Wanted: the last segment of a robot thumb, which carries its touch-sensitive pad. 40 a year, indoors.

Datum: middle of its joint; x along the axis, y to the back, z to the tip; mm.

- It turns through 92° in a fork with an 11.1 gap, on a 2.5 pin fixed in the fork, with room for an end radius of 8.5.
- A link 1.5 thick in the middle plane moves it, through a 2.5 x 10 pin, knurled at one end, at y 2.5, z -4. That pin sees up to 130 N.
- A silicone cap, 1.6 thick, covers it from z 10.5 and ends at z 30. At its edge the cap is 15.1 wide and 15.9 deep.
- The pad faces 40° round from the palm side, toward -x.
- A force-sensing strip, 6.5 x 0.4, lies under the pad and bends round its end. Its 1.2 mm lead leaves at the back.

The pad is twisted 40° against the joint, which a printed piece gets for nothing. I sinter it in PA12 with the two pin holes 0.6 mm small, and drill and ream only those.

The joint end is a 10.6 mm tongue with an 8.2 mm radius, so it has 0.25 mm on each side and 0.3 mm round its end. The joint pin runs free in its bore and the link pin is gripped by its knurl. A 2.1 mm slot takes the link, so the link pin is held on both sides: 130 / (2.5 x 7.9) = 7 MPa on the nylon.

Beyond z 10.5 a core, set in by the cap's 1.6 mm, carries the cap. The core is twisted and the joint end is not, so steps of up to about 1 mm stay at the seam. A bead 0.4 mm high, just past the step, keeps the stretched cap from sliding off.

The force strip lies in a curved groove under the pad. From there a 2.1 mm hole leads its wire through to the back, away from whatever the thumb grips.

The part in build123d (millimetres):

```python
"""Thumb end phalanx."""

from collections import namedtuple
from functools import cache
from math import cos, radians, sin, tan
from build123d import *

TOP = (Align.CENTER, Align.CENTER, Align.MAX)
THROUGH = 40  # length of a cut that goes right through
LEAD_IN = 0.3
Size = namedtuple("Size", "first second end seam width radius tongue joint_pin end_pin pad_roll")
SHORT = Size(first=35, second=21, end=23, seam=9, width=14.2, radius=7, tongue=4.1, joint_pin=14, end_pin=12, pad_roll=0)
THUMB = Size(first=23, second=0, end=30, seam=10.5, width=17.5, radius=8.2, tongue=5.3, joint_pin=16, end_pin=0, pad_roll=-40)  # its pad is turned toward the fingers
CLEAN_UP = 0.02  # the finished pieces are drawn with this last cut still on them
TURN_PLAY = 0.3
PIN = 2
FIRST_PIN = 2.5
PIN_PLAY = 0.05
END_R, END_TONGUE = 6.1, 4.1
LINK_T = 1.5
LINK_PLAY = 0.3
LINK_WAY = LINK_T / 2 + LINK_PLAY  # half width
ROCKER_ANGLE = 58
FIRST_ROCKER = 4.7
END_ROCKER = 3.95
TIP_DOME = 5.5
CAP_WALL = 1.6
BEAD = 0.4
FILM_FLAT = 5
FILM_R = 2.8
FILM_WRAP = 70
FILM_T = 0.4
FILM_SLOPE = 9
FILM_SUNK = 0.7
TIP_WAY = 2.1
SPRING_WAY = 1.5


def section(z, width, front, back, full):
    """A rounded outline across a digit; full runs from 0.55 (an ellipse) to 1 (nearly square)."""
    mid, half = (front + back) / 2, width / 2
    with BuildSketch(Plane.XY.offset(z)) as outline:
        with BuildLine():
            for x in (-half, half):
                for y in (front, back):
                    Bezier((x, mid), (x, mid + (y - mid) * full), (x * full, y), (0, y))
        make_face()
    return outline.sketch


def side_plane(x):
    """The face at x, looking outward."""
    return Plane.YZ.offset(x) if x > 0 else Plane((x, 0, 0), (0, -1, 0), (-1, 0, 0))


def polar(radius, angle):
    return radius * cos(radians(angle)), radius * sin(radians(angle))


def seat(size, stock, depth=THROUGH, lead_in=LEAD_IN):
    """A hole with a lead-in, sintered small by the stock."""
    CounterSinkHole((size - stock) / 2, size / 2 + lead_in, depth, 90)


def beyond_round_end(z, radius, way):
    """What lies outside the round end of a phalanx, seen along its axis."""
    with BuildSketch(Plane.YZ) as waste:
        with Locations((0, z + way * 10)):
            Rectangle(30, 20)
        with Locations((0, z)):
            Circle(radius, mode=Mode.SUBTRACT)
    return waste.sketch


def hinge_room(x, z, radius, way, slope):
    """The room in which the next phalanx turns: a fork's gap (way 1), or the shoulder beside a tongue (way -1)."""
    r = radius + TURN_PLAY
    corners = [(-14, -r - 14 * tan(radians(slope))), (-0.5, -r - 0.05), (0, 0), (3, -0.65 * r), (14, -0.65 * r), (14, 14), (-14, 14)]
    with BuildSketch(Plane.YZ.offset(x)) as room:
        with Locations((0, z)):
            Circle(r)
            Polygon(*[(u, way * v) for u, v in corners][::way], align=None)
    return room.sketch


def rocker(radius):
    """Where a link's moving end lies (y, z) from the joint that it bends."""
    return radius * cos(radians(ROCKER_ANGLE)), -radius * sin(radians(ROCKER_ANGLE))


def tip_row(size, z, inset=0, scale=1):
    """The fingertip at height z: it tapers to a blunt wedge."""
    grow, run = 2 * (size is THUMB), (z - size.seam) / (size.end - size.seam)
    front, back = -6 - grow + 0.8 * run + 1.1 * run**2 + inset, 5.9 + grow - 1.6 * run - 1.8 * run**2 - inset
    mid, half = (front + back) / 2, (back - front) / 2 * scale
    return z, (size.width - 2.4 - 1.2 * run**2 - 2 * inset) * scale, mid - half, mid + half, 0.55 + 0.21 * scale


def tip_rows(size, inset):
    """Rows at even steps from the seam to the domed end."""
    dome = TIP_DOME - inset
    start, steps = size.end - TIP_DOME, round((size.end - TIP_DOME - size.seam) / dome * 3)
    straight = [tip_row(size, size.seam + (start - size.seam) * k / steps, inset) for k in range(steps)]
    return straight + [tip_row(size, start + dome * sin(t), inset, cos(t)) for t in map(radians, range(0, 86, 17))]


def film_place(size):
    """The axis round which the force sensor is wrapped; z points out of the pad, and y toward the tip."""
    z, _, front, _, _ = tip_row(size, size.end - TIP_DOME, CAP_WALL)
    return Rot(0, 0, size.pad_roll) * Pos(0, front + FILM_SUNK + FILM_R, z - 0.6 * (size is SHORT)) * Rot(90 - FILM_SLOPE, 0, 0)


def film_section():
    with BuildSketch(Plane.YZ) as film:
        Circle(FILM_R)
        Circle(FILM_R - FILM_T, mode=Mode.SUBTRACT)
        Polygon((0, 0), polar(10, 90 - FILM_WRAP), (0, 10), align=None, mode=Mode.INTERSECT)
        with Locations((0, FILM_R)):
            Rectangle(FILM_FLAT, FILM_T, align=(Align.MAX, Align.MAX))
    return film.sketch


def tip_loft(size, rows, **more):
    with BuildPart() as body:
        loft([Rot(0, 0, size.pad_roll) * section(*row) for row in rows], **more)
    return body.part


@cache
def tip_core(size):
    """What the cap encloses: the phalanx's end, with the force sensor on it."""
    _, width, front, back, full = tip_row(size, size.seam, CAP_WALL)
    with BuildSketch(Plane.YZ) as beyond_film:
        with Locations((-10, -10)):
            Rectangle(20, 20, align=(Align.MIN, Align.MIN))
        Circle(FILM_R, mode=Mode.SUBTRACT)
        Polygon((-20, FILM_R), (-20, -20), (FILM_R, -20), (FILM_R, 0), (0, 0), (0, FILM_R), align=None, mode=Mode.SUBTRACT)
    with BuildPart() as core:
        add(tip_loft(size, tip_rows(size, CAP_WALL)))
        extrude(film_place(size) * beyond_film.sketch, amount=THROUGH, both=True, mode=Mode.SUBTRACT)
        add(tip_loft(size, [(size.seam + z, width + 2 * out, front - out, back + out, full) for z, out in ((1.2, BEAD), (2, BEAD), (3.4, -0.6))], ruled=True))  # bead that holds the cap
    return core.part


def lead_way(size):
    """From the force sensor to the back of the end phalanx."""
    return (film_place(size) * Pos(0, 1.5 - FILM_FLAT, FILM_R - FILM_T)).position, Vector(0, 6 + 2 * (size is THUMB), size.seam - 3.6)


def lead_mouth(size):
    start, end = lead_way(size)
    return Location(Plane(end, z_dir=end - start))


size = THUMB
stock = CLEAN_UP  # 0.6 for the blank that is sintered

thumb = size is THUMB
radius, tongue, rocker_r, pin = (size.radius, size.tongue, FIRST_ROCKER, FIRST_PIN) if thumb else (END_R, END_TONGUE, END_ROCKER, PIN)
seam = tip_row(size, size.seam)
with BuildPart() as phalanx:
    loft([section(-9, seam[1], 0.2 - radius, radius - 0.2, 0.8), section(0, seam[1] + 0.2, 0.1 - radius, radius - 0.1, 0.8), section(*seam)])
    extrude(beyond_round_end(0, radius, -1), amount=THROUGH, both=True, mode=Mode.SUBTRACT)
    for way in (-1, 1):
        extrude(hinge_room(way * tongue, 0, radius, -1, 8), amount=THROUGH, dir=(way, 0, 0), mode=Mode.SUBTRACT)
    add(tip_core(size))
    with Locations((0, 0, 1.8)):
        Box(2 * (LINK_WAY if thumb else SPRING_WAY), THROUGH, 12, align=TOP, mode=Mode.SUBTRACT)
    if not thumb:
        with Locations((0, -2.6, -1.6)):
            Box(5.4, 6, 6, align=(Align.CENTER, Align.MAX, Align.MAX), mode=Mode.SUBTRACT)
    with Locations(side_plane(tongue)):
        seat(pin + PIN_PLAY, stock, lead_in=0.2)
        with Locations(rocker(rocker_r)):
            seat(pin, stock, lead_in=0.2)
    extrude(film_place(size) * film_section(), amount=THROUGH, both=True, mode=Mode.SUBTRACT)
    with Locations(lead_mouth(size)):  # way of the sensor's lead
        Cylinder(TIP_WAY / 2, 2 * size.end, mode=Mode.SUBTRACT)

result = phalanx.part
```
